- Strip that keeps a glass pane in a cabinet door from behind, along one upright edge of the window. The pane must be replaceable.
- Datum: the window's edge, the middle of its height, and the door's back face.
- The window is 574 high. The pane laps the door by 4.5 ± 1.5 and lies 0.5 below the back face, with silicone round and behind it.
- The pane's rebate ends 6 from the window's edge. Solid door lies beyond it, with 1.5 mm pilot holes for 2 mm screws 12 from the edge, at 0 and ±180.
- Hinge bodies take the space from 225 to 275 above and below the middle, starting 16 from the window's edge.
- On the knob's side, the head of the knob's screw stands on the back face at the middle of the height, starting 19 from the window's edge.
- With the door shut, shelves begin 13.5 behind its back face.
- The pane weighs 0.94 kg; a spring shuts the door.
- Four a unit, 1,200 a year.

A replaceable pane calls for a strip that unscrews; a thin blade then cuts the silicone. It is pine, ripped to 18 × 6 and crosscut, as a strip this thin holds together better along the grain of timber than in fibreboard.

The 18 width starts flush with the window's edge, so nothing shows through the glass. The first 6 bridge the rebate and always lap the pane by at least 3. The other 12 lie on solid door, with the screws in their middle, and end 1 short of the head of the knob's screw.

The length is 440, not the window's 574. It ends 5 short of the hinge bodies, which reach closer to the window than the strip is wide.

At 6 thick it leaves 7.5 to the shelves. The three holes are 2.5 across, so a 2 mm screw doesn't wedge the pine apart, and they are countersunk to 4 so the heads lie in the strip.

The model, in CadQuery:

```python
"""Long batten. Upright in the door, it is drawn lying along x, with the middle of the window's height on x = 0,
the door's back face on y = 0 and the window's edge on z = 0."""

import cadquery as cq

BATTEN_W, BATTEN_T, BATTEN_L, BATTEN_OUT = 18, 6, 440, 12  # and their screws, from the window's edge
LONG_SCREWS = (-180, 0, 180)
BATTEN_SCREW = 2
BATTEN_HOLE = 2.5

length = BATTEN_L
screws = LONG_SCREWS

strip = (
    cq.Workplane("XY")
    .box(length, BATTEN_T, BATTEN_W, centered=(True, False, False))
    .copyWorkplane(cq.Workplane("ZX", origin=(0, BATTEN_T, BATTEN_OUT)))
    .pushPoints([(0, x) for x in screws])
    .cskHole(BATTEN_HOLE, 2 * BATTEN_SCREW, 90)
)

result = strip
```
